To tension the track of a crawler carrier, a mechanic puts a grease gun on a valve inside the track frame, through an opening in the frame's outer wall. The opening needs a closure that keeps mud and stones out and comes off with common tools.

- Opening: a slot with round ends, 110 × 60 mm overall, lying lengthwise in an 8 mm steel wall.
- The wall has M8 threads on the slot's centre line, 73 mm to each side of its middle.
- The wall is flat for 64 mm above that line and 75 mm below it.
- No load except thrown stones and mud.
- 200 a year.

A flat plate over the slot is all this needs. I make it 180 × 90 mm, which overlaps the opening by 15 mm above and below and by 35 mm at each end, where the bolts are. It stays on the flat of the wall, as it reaches only 45 mm from the centre line.

The plate is 4 mm S235, laser-cut and painted. Two 9 mm holes take the M8 bolts. They lie 17 mm from the plate's ends, and in the wall 18 mm beyond the slot, so there is sound metal round both. The corners are rounded to 25 mm. There is no gasket: the cover stops mud and stones, and the frame behind it is open downward in any case.

The part in CadQuery (millimetres):

```python
"""Access cover."""

import cadquery as cq

SIDES = (-1, 1)  # left, right
COVER = (180, 90, 4)
COVER_BOLT = 73
CLEAR = {8: 9}

cover = (
    cq.Workplane("XY")
    .box(*COVER, centered=(True, True, False))
    .edges("|Z")
    .fillet(25)
    .faces(">Z")
    .workplane(origin=(0, 0, COVER[2]))
    .pushPoints([(t * COVER_BOLT, 0) for t in SIDES])
    .hole(CLEAR[8])
)

result = cover
```
